- 800 a year, eight in each survey drone.
- Job: hold two 2 mm deck plates 36 mm apart, face to face, in the stretches between the frame's main blocks.
- Each plate has a 3.4 mm hole on the piece's axis. An M3 × 8 button screw comes through it from outside, at both ends.
- Cables pass close by, so stay within 12 mm diameter.
- The frame's blocks and webs carry the flight loads. This piece only stops the plates from flexing towards each other or apart.
- Outdoor use, and mass counts.

With no flight load to carry, this can be as slim as its thread allows. I turn it from 6 mm aluminium bar, cut to 36 mm, and tap it M3 at both ends. That leaves 1.5 mm of wall round the thread.

The screws reach 6 mm in, past their 2 mm plate. The thread is 8.5 mm deep and the drill goes to 10.5 mm, so a screw clamps before it runs out of thread. Two such holes leave 15 mm of solid bar between them.

The end chamfers are only 0.3 mm. The flat is then still 5.4 mm across and bears on a ring 1 mm wide round the plate's hole. A larger chamfer would eat into that ring.

The model, in FreeCAD:

```python
"""Standoff."""

import FreeCAD as App
import Part
from FreeCAD import Vector

DECK = 18  # half the room between the plates
TAP_DRILL = {3: 2.5, 4: 3.3, 5: 4.2, 6.35: 5.65}
M3_BLIND = (8.5, 10.5)
STANDOFF_D, STANDOFF_EDGE = 6, 0.3


def bore(part, origin, normal, d, depth):
    return part.cut(Part.makeCylinder(d / 2, depth, origin, -normal))


def tapped(part, origin, normal, d, depth, drilled):
    part = bore(part, origin, normal, d, depth)
    return bore(part, origin, normal, TAP_DRILL[d], drilled)


standoff = Part.makeCylinder(STANDOFF_D / 2, 2 * DECK, Vector(0, 0, -DECK))
rims = [e for e in standoff.Edges if isinstance(e.Curve, Part.Circle)]
standoff = standoff.makeChamfer(STANDOFF_EDGE, rims)
for normal in (Vector(0, 0, 1), Vector(0, 0, -1)):
    standoff = tapped(standoff, normal * DECK, normal, 3, *M3_BLIND)

result = standoff
Part.show(result)
```
